The round foot of a holding magnet, 30 mm across, hangs centrally, 21.5 mm below its 33 mm square housing, and touches the workpiece with its lower end. A clip for a sensor may be added later, fixed by one M3 screw from above, and something must carry it on the foot and shield the foot from side knocks. The foot holds air at up to 6 bar, so it can't be drilled. An upright plate stands 16.5 mm behind the foot's axis; a hexagon key can only reach from the front. The height on the foot is set by hand, and the lowest 5 mm must stay free. The cell is dusty, and four are wanted a year.

Since the foot can't be drilled, the part clamps round it: a 7 mm thick collar with a 30.1 mm bore, milled from 6061. Two M3 set screws press on the foot from the front, where the key reaches, 5.5 mm either side of the middle. They spread the grip and stop the collar rocking.

The outline follows its neighbours. The back is flat, 16 mm from the axis, so it passes the plate with 0.5 mm to spare. That leaves a wall of only 0.95 mm, the weakest spot, and the set screws should be no more than snug. The front reaches 18 mm, which gives them 4 mm of thread.

A round collar of this size would have no metal for the clip's screw. At 35 mm wide, the square back corners do: the M3 thread sits 13.5 mm to one side and 12 mm back, with 1.5 mm left to the bore. The housing covers this screw and leaves at most 9.5 mm above the collar, too little for screw and key, so the collar is slid down off the foot to fit the clip. The front corners are clipped by 4 mm.

The model, in build123d:

```python
"""Side collar."""

from math import radians, tan
from typing import NamedTuple
from build123d import *

SIDE_FOOT_D = 30
COLLAR_H = 7
COLLAR_W = 35
COLLAR_FRONT = 18
COLLAR_BACK = 16
COLLAR_CLIP = 4
COLLAR_SET_X, COLLAR_SCREW = 5.5, (-13.5, 12)
SIDES = (-1, 1)
DOWN = (0, 0, -1)
RIGHT = (1, 0, 0)
BACK = (0, 1, 0)
STANDING = (Align.CENTER, Align.CENTER, Align.MIN)
TAP_DRILL = {2.5: 2.05, 3: 2.5, 4: 3.3, 5: 4.2, 6: 5, 8: 6.8, 10: 8.5}
DRILL_POINT = 118


class Drilling(NamedTuple):
    """A hole from its mouth along way. Depths count from the mouth; a blind hole ends in the drill's point."""

    at: tuple
    way: tuple
    d: float
    depth: float
    through: bool = False
    thread: float = 0
    thread_depth: float = 0
    recess_d: float = 0
    recess: float = 0
    sink_d: float = 0
    reamed: bool = False


def tapped_through(at, way, m, depth, **more):
    return Drilling(at, way, TAP_DRILL[m], depth, through=True, thread=m, thread_depth=depth, **more)


def facing(at, way):
    """A place at a point, with its z axis along way."""
    return Location(Plane(at, x_dir=BACK if way[0] else RIGHT, z_dir=way))


def cut_holes(holes):
    """Cuts the holes in the part that is being built, all of one kind at a time."""
    kinds = {}
    for hole in holes:
        kinds.setdefault(hole._replace(at=None, way=None), []).append(facing(hole.at, hole.way))
    for hole, places in kinds.items():
        with Locations(*places):
            Cylinder(hole.d / 2, hole.depth, align=STANDING, mode=Mode.SUBTRACT)
            if hole.thread:
                Cylinder(hole.thread / 2, hole.thread_depth, align=STANDING, mode=Mode.SUBTRACT)
            if hole.recess:
                Cylinder(hole.recess_d / 2, hole.recess, align=STANDING, mode=Mode.SUBTRACT)
            if hole.sink_d:
                with Locations((0, 0, hole.recess)):
                    Cone(hole.sink_d / 2, hole.d / 2, (hole.sink_d - hole.d) / 2, align=STANDING, mode=Mode.SUBTRACT)
            if not hole.through:
                with Locations((0, 0, hole.depth)):
                    Cone(hole.d / 2, 0, hole.d / 2 / tan(radians(DRILL_POINT / 2)), align=STANDING, mode=Mode.SUBTRACT)


COLLAR_BORE = SIDE_FOOT_D + 0.1
COLLAR_OUTLINE = [
    (COLLAR_W / 2 - COLLAR_CLIP, -COLLAR_FRONT), (COLLAR_W / 2, COLLAR_CLIP - COLLAR_FRONT), (COLLAR_W / 2, COLLAR_BACK),
    (-COLLAR_W / 2, COLLAR_BACK), (-COLLAR_W / 2, COLLAR_CLIP - COLLAR_FRONT), (COLLAR_CLIP - COLLAR_W / 2, -COLLAR_FRONT),
]
COLLAR_HOLES = [*[tapped_through((s * COLLAR_SET_X, -COLLAR_FRONT, COLLAR_H / 2), BACK, 3, 5.5) for s in SIDES], tapped_through((*COLLAR_SCREW, COLLAR_H), DOWN, 3, COLLAR_H)]

with BuildPart() as collar:
    with BuildSketch():
        Polygon(*COLLAR_OUTLINE, align=None)
        Circle(COLLAR_BORE / 2, mode=Mode.SUBTRACT)
    extrude(amount=COLLAR_H)
    cut_holes(COLLAR_HOLES)

result = collar.part
```
